A robot tool has a box-shaped body. At each end an upright plate carries a round hub, on which the label body or the suction cups are mounted. One design should serve both ends, which makes 120 a year.

Datum is the hub's axis on the plate's outer face. The hub is 52 across and is held by two M8 screws, 18 above and 18 below the axis, which pass through it into your part. A 6 mm dowel on the axis stands 7 mm out of the hub.

The body's top plate rests on your upper edge, 38 above the axis; two M6 screws come down through it, 6 behind the outer face and 10 to either side. The body's side plates lie 33 to either side, each with M5 screws 6 behind the outer face, at heights of 27, -20 and -67.

Worst load: 250 N downward on the axis, 65 in front of the outer face.

Every edge but the lower one takes screws and locates a neighbour, so the plate is milled rather than only cut out. Aluminium 6061 keeps the tool light.

The thickness comes from the edge threads. 12 mm leaves 3 mm beside an M6 and 3.5 beside an M5. The M8 threads for the hub go right through and get the same 12 mm, one and a half diameters. The load tips the hub with 250 x 0.065 = 16.25 N m, or 16.25 / 0.036 = 451 N on a screw.

The plate is 66 wide and 115 high, ending 10 mm below the lowest side screw. The M6 threads are 13 deep and the M5 threads 13.5, so the drillings from above and from the sides don't meet. A 28 x 38 window lies below the hub.

Everything is symmetrical left to right, so the same part fits the other end when turned round. The side holes are drilled in a jig, then the plate is anodised.

The part in CadQuery (millimetres):

```python
"""Tool web. The outer face lies at x = 0 and looks along +x, z is up, and the hub's axis is at z = -83."""

import cadquery as cq

PITCH = {5: 0.8, 6: 1}
LEAD_IN = 0.5
DOWEL = 6
FORK_SIDE = 66
TOOL_FACE = -33
MANDREL_Z = -83
TOOL_BOTTOM = -160
ADAPTER_THICK = 12
ADAPTER_SCREWS = 20
WEB_THICK, WEB_SCREWS, WEB_WINDOW = 12, 18, (0, -131, 28, 38)  # y, z, width, height
CHEEK_SCREWS = (-56, -103, -150)
WEB_TOP = TOOL_FACE - ADAPTER_THICK


def slot(u, v, width, height, radius=6):
    return (
        cq.Workplane("YZ", origin=(0, u, v))
        .rect(width, height)
        .extrude(-WEB_THICK)
        .edges("|X")
        .fillet(radius)
    )


def tapped(places, size, depth):
    """A blind thread, with its core hole three pitches deeper."""
    pitch = PITCH[size]
    return places.cboreHole(round(size - pitch + 0.01, 1), size, depth, depth + 3 * pitch)


web = slot(0, (TOOL_BOTTOM + WEB_TOP) / 2, FORK_SIDE, WEB_TOP - TOOL_BOTTOM, 1)
web = web.cut(slot(*WEB_WINDOW, 7))

hub_seat = cq.Workplane("YZ", origin=(0, 0, MANDREL_Z))
web = web.copyWorkplane(hub_seat).pushPoints([(0, -WEB_SCREWS), (0, WEB_SCREWS)]).hole(8)
web = web.copyWorkplane(hub_seat).pushPoints([(0, 0)]).cskHole(DOWEL, DOWEL + 2 * LEAD_IN, 90)

top = cq.Workplane("XY", origin=(-WEB_THICK / 2, 0, WEB_TOP))
web = tapped(
    web.copyWorkplane(top).pushPoints([(0, -ADAPTER_SCREWS / 2), (0, ADAPTER_SCREWS / 2)]), 6, 13
)

front = cq.Workplane("XZ", origin=(-WEB_THICK / 2, -FORK_SIDE / 2, 0))
web = tapped(web.copyWorkplane(front).pushPoints([(0, z) for z in CHEEK_SCREWS]), 5, 13.5)

back = cq.Workplane("ZX", origin=(-WEB_THICK / 2, FORK_SIDE / 2, 0))
web = tapped(web.copyWorkplane(back).pushPoints([(z, 0) for z in CHEEK_SCREWS]), 5, 13.5)

result = web
```
